- Wraps the front of a driverless truck below its cover, and presents the charging contacts to a dock.
- Datum: floor z = 0, centre line y = 0, x = 0 at the seam with the rear shell, whose outer sides are at y = ±370.
- Outer line, shared with the cover: sides run to x = 107, then slant to the front face at x = 233, y = ±215. The cover's lower edge hangs just inside, at z = 185.
- Three contact bars, 226 x 24, pass through the front at z = 66, 104 and 142. Their carrier plate fixes behind it at y = ±125, z = 54 and 154.
- Scanner guards join below z = 130 at both corners, outside y = ±135; the scanners must see out under them.
- The frame's floor ends at z = 38. Two level brackets inside the slants, at z = 180, carry the skirt.
- It must come off forward, after a 20 mm lift.
- Yearly need: 300.

Removal decides the form: a U open to the rear, with parallel sides, which lifts and slides forward. I bend it from one 3 mm S235 blank, cut by laser. There are four bends, with inside radii of 17 at the sides and 37 at the front.

The band runs from 130 to 195 high, so it overlaps the cover's edge by 10 mm and meets the scanner guards below. Only the middle, 270 wide, continues down as an apron to 39, just above the floor plate. It frames the contacts and leaves both corners open for the scanners.

The three slots are 232 x 30, which keeps 3 mm of air round each live bar and 8 mm of steel between slots. Four 5 mm holes take pressed-in studs for the carrier plate, so no screw heads show at the front.

CAD program (FreeCAD, mm):

```python
"""Skirt. Here the seam with the rear shell lies at x = 175, not at 0; y and z are the brief's. It butts on the shell, and comes off with scanner guards, scanners and charging bars: 20 up, then forward."""

import math
import FreeCAD as App
import Part
from FreeCAD import Vector

T3 = 3.04
T16 = 15.88
BODY_Y = 370
BODY_FRONT = 408
SEAM_X = 175
BEVEL_X, BEVEL_Y, BEVEL_R = 282, 215, (17, 37)  # where the bevelled corner leaves the side and meets the front
SKIRT_TOP = 195
LEDGE_Z = 130
APRON_Y = 135
BAR_L = 226
BAR_H = 24
BAR_Z = 104
BAR_PITCH = 38
INSULATOR_SCREWS = (250, 100)
BASE_Z = 22
BASE_TOP = BASE_Z + T16


def outline(points):
    """Face within corners (u, v) or (u, v, radius)."""
    spots, runs = [Vector(p[0], p[1], 0) for p in points], []
    for k, spot in enumerate(spots):
        if len(points[k]) < 3:
            runs.append([spot])
            continue
        back = (spots[k - 1] - spot).normalize()
        on = (spots[(k + 1) % len(spots)] - spot).normalize()
        half, radius = back.getAngle(on) / 2, points[k][2]
        reach = radius / math.tan(half)
        middle = spot + (back + on).normalize() * (radius / math.sin(half) - radius)
        runs.append([spot + back * reach, middle, spot + on * reach])
    edges = []
    for a, b in zip(runs, runs[1:] + runs[:1]):
        if len(a) == 3:
            edges.append(Part.Arc(*a).toShape())
        edges.append(Part.LineSegment(a[-1], b[0]).toShape())
    return Part.Face(Part.Wire(edges))


def beside(points, left):
    """The corners of a path that runs that far to the left of another."""
    spots = [Vector(p[0], p[1], 0) for p in points]
    ways = [(b - a).normalize() for a, b in zip(spots, spots[1:])]
    out = []
    for p, spot, a, b in zip(points, spots, ways[:1] + ways, ways + ways[-1:]):
        moved = spot + Vector(-a.y - b.y, a.x + b.x, 0) * (left / (1 + a.dot(b)))
        if len(p) > 2:
            out.append((moved.x, moved.y, p[2] - math.copysign(1, a.cross(b).z) * left))
        else:
            out.append((moved.x, moved.y))
    return out


def strip(points, thickness):
    """Section of a bent sheet. The points are the corners of one face, with that face's radii; the metal lies to their left."""
    return outline(points + beside(points, thickness)[::-1])


def body_plan():
    """The drive end's outside seen from above."""
    half = [(SEAM_X, -BODY_Y), (BEVEL_X, -BODY_Y, BEVEL_R[0] + T3), (BODY_FRONT, -BEVEL_Y, BEVEL_R[1] + T3)]
    return half + [(p[0], -p[1], *p[2:]) for p in half[::-1]]


def slot(x, z, length, height, depth):
    """A round-ended slot along y, centred on y = 0 and cut towards +x."""
    r = height / 2
    y = length / 2 - r
    wire = Part.Wire([
        Part.LineSegment(Vector(x, -y, z - r), Vector(x, y, z - r)).toShape(),
        Part.Arc(Vector(x, y, z - r), Vector(x, y + r, z), Vector(x, y, z + r)).toShape(),
        Part.LineSegment(Vector(x, y, z + r), Vector(x, -y, z + r)).toShape(),
        Part.Arc(Vector(x, -y, z + r), Vector(x, -y - r, z), Vector(x, -y, z - r)).toShape(),
    ])
    return Part.Face(wire).extrude(Vector(depth, 0, 0))


skirt = strip(body_plan(), T3).extrude(Vector(0, 0, SKIRT_TOP - LEDGE_Z))
skirt.translate(Vector(0, 0, LEDGE_Z))
apron = Part.makeBox(T3, 2 * APRON_Y, LEDGE_Z - (BASE_TOP + 1), Vector(BODY_FRONT - T3, -APRON_Y, BASE_TOP + 1))
skirt = skirt.fuse(apron).removeSplitter()

back, depth = BODY_FRONT - T3 - 1, T3 + 2
cutters = [slot(back, BAR_Z + k * BAR_PITCH, BAR_L + 6, BAR_H + 6, depth) for k in (-1, 0, 1)]
for i in (-1, 1):
    for j in (-1, 1):
        spot = Vector(back, i * INSULATOR_SCREWS[0] / 2, BAR_Z + j * INSULATOR_SCREWS[1] / 2)
        cutters.append(Part.makeCylinder(2.5, depth, spot, Vector(1, 0, 0)))  # clinch studs

result = skirt.cut(cutters).removeSplitter()
Part.show(result)
```
